Two pumps with their manifold, 0.8 kg together, and a 0.15 kg flow meter hang in front of a spraying drone's tank on this part, 1,000 a year, in spray and rain and at up to 2 g in any direction. From the centre of the frame beam's face that it hangs on, M4 threads lie at (±40, −10) and (0, 10), and the meter's four M4 holes at ±34 mm about a point 132 mm below. The tank's wall stands 9.5 mm behind that face and slopes back under, about 38° from upright, from 177 mm down; the pumps lie along this slope, at least 11.5 mm in front of it at their feet, with M4 holes at ±82 mm across and at 54 and 98 mm down the slope from a line 186 mm below the beam's centre.

Everything mounts on two planes that meet at 38°, so one sheet with one bend does it. I use 5052-H32, which bends without cracking and resists the spray. It is laser-cut with all its holes, then bent once with a 4 mm inner radius.

The plate is 200 mm wide, enough for the pumps' holes at ±82 mm. Its upright part reaches 20 mm above the beam's centre to take the three screws, and its foot runs 105 mm down the slope, just past the last pump holes.

Swing sets the thickness, as the plate is held only at the top. At 2 g the pumps push toward the tank with 16 N, about 250 mm below the lower screws, and the meter and the plate's own weight add 11 N higher up. In 3 mm sheet the pumps move about 4.3 mm, and their screw heads have nearly 7 mm to the tank. In 2 mm sheet they would move nearly 14 mm and touch it.

Two windows of 30 × 90 mm beside the meter save about 40 g.

The model, in build123d:

```python
"""Pump plate, in the drone's coordinates: z = 0 is the floor, +y points forward, away from the tank, and the centre of the beam's face lies at (0, 252.5, 447)."""

import math
from build123d import *

FAR = 1000
CLEAR = {3: 3.4, 4: 4.5, 5: 5.5, 6: 6.6}
DECK_Z = 447  # centre of the beams and arms above the floor
CORNER_Y = 265
BEAM_W = 25
PLATE_SCREWS = [(-40, -10), (0, 10), (40, -10)]
PLATE_T, PLATE_W, PLATE_KNEE, PLATE_ANGLE, PLATE_FOOT, PLATE_BEND_R = 3, 200, 262, 38, 105, 4
PUMP_AT = 76
PUMP_SCREWS = [(82, PUMP_AT + y) for y in (-22, 22)]
METER_Z = 315
METER_SCREWS = [(x, METER_Z + z) for x in (-34, 34) for z in (-34, 34)]


def cos(degrees):
    return math.cos(math.radians(degrees))


def sin(degrees):
    return math.sin(math.radians(degrees))


def anticlockwise(points):
    turn = sum(a[0] * b[1] - a[1] * b[0] for a, b in zip(points, [*points[1:], points[0]]))
    return list(points) if turn > 0 else list(points)[::-1]


def through(d, length=FAR):
    Cylinder(d / 2, length, mode=Mode.SUBTRACT)


PLATE_FACE = CORNER_Y - BEAM_W / 2  # its front lies on the cross beam
PLATE_TOP = DECK_Z + 20
PLATE_BEND_Z = PLATE_KNEE - 1
PLATE_SLOPE = Plane(Vector(0, PLATE_FACE, PLATE_BEND_Z), x_dir=(1, 0, 0), z_dir=(0, cos(PLATE_ANGLE), -sin(PLATE_ANGLE)))


def bent_strip(points, width, radius=PLATE_BEND_R):
    """Sheet along a line (y, z) of one bend, with its thickness on the inside of the bend."""
    a, b, c = [Vector(*p) for p in points]
    turn = math.copysign(1, (b - a).cross(c - b).Z)
    first, second = [Vector(0, 0, turn).cross(way.normalized()) * PLATE_T for way in (b - a, c - b)]
    inner = b + (first + second) * (PLATE_T ** 2 / (PLATE_T ** 2 + first.dot(second)))
    with BuildPart() as strip:
        with BuildSketch(Plane.YZ) as edge:
            Polygon(*anticlockwise([(p.X, p.Y) for p in (a, b, c, c + second, inner, a + first)]), align=None)
            fillet(edge.vertices().sort_by_distance(inner)[0], radius)
            fillet(edge.vertices().sort_by_distance(b)[0], radius + PLATE_T)
        extrude(amount=width / 2, both=True)
    return strip.part


PLATE_WINDOWS = [(s * 72, METER_Z, 30, 90) for s in (-1, 1)]

tip = PLATE_SLOPE.from_local_coords((0, PLATE_FOOT, 0))
with BuildPart() as plate:
    add(bent_strip([(PLATE_FACE, PLATE_TOP), (PLATE_FACE, PLATE_BEND_Z), (tip.Y, tip.Z)], PLATE_W))
    with Locations(Plane.XZ.offset(-PLATE_FACE)):
        with Locations(*[(x, DECK_Z + z) for x, z in PLATE_SCREWS], *METER_SCREWS):
            through(CLEAR[4], 10)
    with BuildSketch(Plane.XZ.offset(-PLATE_FACE)):
        for x, z, width, height in PLATE_WINDOWS:
            with Locations((x, z)):
                RectangleRounded(width, height, 8)
    extrude(amount=5, both=True, mode=Mode.SUBTRACT)
    with Locations(PLATE_SLOPE):
        with Locations(*[(s * x, y) for x, y in PUMP_SCREWS for s in (-1, 1)]):
            through(CLEAR[4], 10)

result = plate.part
```
